Two cast aluminium fingers of a prosthetic hand share a steel rod of 4.97 mm, and something has to hold their roots exactly 16.25 mm apart, face to face. Screws in the rod's ends squeeze the whole row together with about 1.5 kN, and that squeeze is what makes the fingers one stiff block. The root faces are rounded to a 5 mm radius about the rod. A second spacer, 7.5 mm in diameter, runs parallel with its axis 12.6 mm away. It all moves together under a glove, and weight at the fingers should stay low. Quantity: 600 a year.

This is a spacer in compression, so length and square ends matter most. I turn it from 6061-T6 bar, facing it to 16.25 mm. Steel would be nearly three times as heavy, and the load doesn't ask for it.

The outside is 11 mm, just wider than the 10 mm root faces, so the roots bear over their full width and can't rock. About 55 mm² of contact carries the squeeze: 1,500 / 55 = 27 MPa, far below what either aluminium piece stands. The neighbouring spacer is still 12.6 − 5.5 − 3.75 = 3.35 mm away.

The bore is 5.1 mm, so the sleeve slides along the rod without reaming. The rod needn't guide it closely, since the clamped faces hold it. Small 0.15 mm edge breaks take off burrs round the outside and at one end of the bore, and keep nearly all of the end face. The bore's other end is drawn sharp: it needs the same 0.15 mm break, or the drill's burr stays there.

CAD program (build123d, mm):

```python
"""Long sleeve."""

import math
from build123d import *

END_PLAY = 0.1  # at a face that locates
EAR_Y = (4.5, 7)
INDEX_Y, MIDDLE_Y, LITTLE_Y, THUMB_Y = 28, 10, -32.5, 19
RING_Y = (MIDDLE_Y + LITTLE_Y) / 2
FINGER_ROOT, THUMB_ROOT = 5, 6.5  # thickness of the milled roots; the foundry treats the castings to T6
SLEEVE_BORE, SLEEVE_EDGE = 5.1, 0.15
KNUCKLE_SLEEVE_D, TIE_SLEEVE_D, THUMB_SLEEVE_D = 11, 7.5, 10
JOURNAL_L = 4.2
BUSH_FLANGE = 1
SECTOR_T = 4.6


def span(middle, thickness):
    return middle - thickness / 2, middle + thickness / 2


INDEX_ROOT, MIDDLE_ROOT, RING_ROOT, LITTLE_ROOT = (span(y, FINGER_ROOT) for y in (INDEX_Y, MIDDLE_Y, RING_Y, LITTLE_Y))
SECTOR_Y = (MIDDLE_ROOT[1], MIDDLE_ROOT[1] + SECTOR_T)
JOURNAL_Y = (MIDDLE_ROOT[0] - JOURNAL_L, INDEX_ROOT[0] - JOURNAL_L)
THUMB_BUSH_Y = THUMB_Y - THUMB_ROOT / 2 - BUSH_FLANGE
SLEEVES = {  # diameter, length
    "long": (KNUCKLE_SLEEVE_D, RING_ROOT[0] - LITTLE_ROOT[1]),
    "middle": (KNUCKLE_SLEEVE_D, JOURNAL_Y[0] - RING_ROOT[1]),
    "short": (KNUCKLE_SLEEVE_D, JOURNAL_Y[1] - SECTOR_Y[1]),
    "tie": (TIE_SLEEVE_D, RING_ROOT[0] - LITTLE_ROOT[1]),
    "thumb": (THUMB_SLEEVE_D, THUMB_BUSH_Y - END_PLAY - EAR_Y[1]),
}


def broken(points):
    """A profile's corners (r, z); a third number breaks that corner by so much."""
    out = []
    for before, here, after in zip(points[-1:] + points, points, points[1:] + points[:1]):
        if len(here) == 2:
            out.append(here)
            continue
        for other in (before, after):
            share = here[2] / math.dist(here[:2], other[:2])
            out.append((here[0] + (other[0] - here[0]) * share, here[1] + (other[1] - here[1]) * share))
    return out


def half_section(points):
    with BuildSketch(Plane.XZ) as sketch:
        Polygon(*broken(points), align=None)
    return sketch.sketch


def sleeve_profile(d, length):
    return [(SLEEVE_BORE / 2, 0), (d / 2, 0, SLEEVE_EDGE), (d / 2, length, SLEEVE_EDGE), (SLEEVE_BORE / 2, length, SLEEVE_EDGE)]


profile = sleeve_profile(*SLEEVES["long"])

with BuildPart() as part:
    revolve(half_section(profile), Axis.Z)

result = part.part
```
